The operator of a pallet wrapper sets the height of a photocell by hand, over 970 mm of rail. Design the body that slides on the rail and holds the photocell.

Origin: the middle of the rail's outer face; x away from the rail, y toward the machine's nose.
- Rail slot 10 mm wide between 2.5 mm thick lips, and 16 mm wide and 6.5 mm deep behind them. A slot nut, M6 and 6 mm thick, runs inside; its hand screw has a 50 mm shank.
- Photocell with an M18 x 1 barrel, 18 mm long, upright at x = 14, y = 18. The lower 12 mm screw into the body, and a 4 mm lock nut sits above.
- A 2 mm sheet bracket for a cable chain lies on a face at y = 40, with two 4.5 mm holes at x = 12 and 30, 18 mm below the body's mid-height.
- Another cable chain passes at y = -25.

The parts carried weigh under 0.5 kg. It must not twist when clamped or rattle when driving. Indoor use; 150 a year.

Photocell, clamp and bracket come from three directions, and a solid block takes all three threads and holes without welding. It is milled from aluminium 6061, 42 x 50 x 56 mm, and anodised black against wear from the rail.

A tongue 9.8 mm wide and 2 mm high runs the full 56 mm in the slot. It keeps the body straight while the screw is loose, and stays clear of the nut behind the 2.5 mm lips.

The 42 mm depth suits the screw: 8 mm of its 50 mm shank comes through, enough for the lip and most of the nut. Its 6.6 mm hole lies on the rail's middle line, so clamping doesn't twist the body.

The M18 x 1 thread is 14 mm deep from the top, for the lower 12 mm of the barrel, with nearly 6 mm of wall to the clamp hole. Two M4 threads, 10 mm deep, take the bracket. The four edges that run out from the rail are rounded by 5 mm for the hand.

CAD program (CadQuery, mm):

```python
"""Slider. Here x and y run opposite to the brief's: the body lies at negative x, and the bracket's face at y = -40. z = 0 is the body's mid-height."""

import cadquery as cq

PITCH = {3: 0.5, 4: 0.7, 5: 0.8, 6: 1, 8: 1.25, 10: 1.5, 12: 1.75}
CLEAR = {3: 3.4, 4: 4.5, 5: 5.5, 6: 6.6, 8: 9, 10: 11, 12: 13}
RAIL_Y = -18
RAIL_MOUTH = 10
SLIDER = (42, 50, 56)
SLIDER_FRONT = -58
SLIDER_R, SLIDER_TONGUE = 5, (2, RAIL_MOUTH - 0.2)
CLAMP_Z = 14
PHOTOCELL_XY = (-14, -18)
PHOTOCELL_D = 18


def tapped(size, depth, pitch=None):
    """A blind tapped hole, down from the origin; it is drilled three pitches deeper than its thread."""
    pitch = pitch or PITCH[size]
    d = round(size - pitch + 0.01, 1)
    end = depth + 3 * pitch
    return (
        cq.Workplane("XZ")
        .polyline([(0, 0), (size / 2, 0), (size / 2, -depth), (d / 2, -depth), (d / 2, -end), (0, -end - 0.3 * d)])
        .close()
        .revolve(360, (0, 0, 0), (0, 1, 0))
    )


front = SLIDER_FRONT - RAIL_Y

slider = (
    cq.Workplane("XY")
    .box(*SLIDER)
    .edges("|X")
    .fillet(SLIDER_R)
    .translate((-SLIDER[0] / 2, front + SLIDER[1] / 2, 0))
)
tongue = cq.Workplane("XY").box(*SLIDER_TONGUE, SLIDER[2]).translate((SLIDER_TONGUE[0] / 2, 0, 0))
slider = slider.union(tongue)

bracket_hole = tapped(4, 10).rotate((0, 0, 0), (1, 0, 0), 90)
for x in (-12, -30):
    slider = slider.cut(bracket_hole.translate((x, front, -18)))

clamp_hole = (
    cq.Workplane("YZ", origin=(-SLIDER[0], 0, CLAMP_Z))
    .circle(CLEAR[6] / 2)
    .extrude(SLIDER[0] + SLIDER_TONGUE[0])
)
photocell_hole = tapped(PHOTOCELL_D, 14, pitch=1).translate((*PHOTOCELL_XY, SLIDER[2] / 2))

result = slider.cut(clamp_hole).cut(photocell_hole)
```
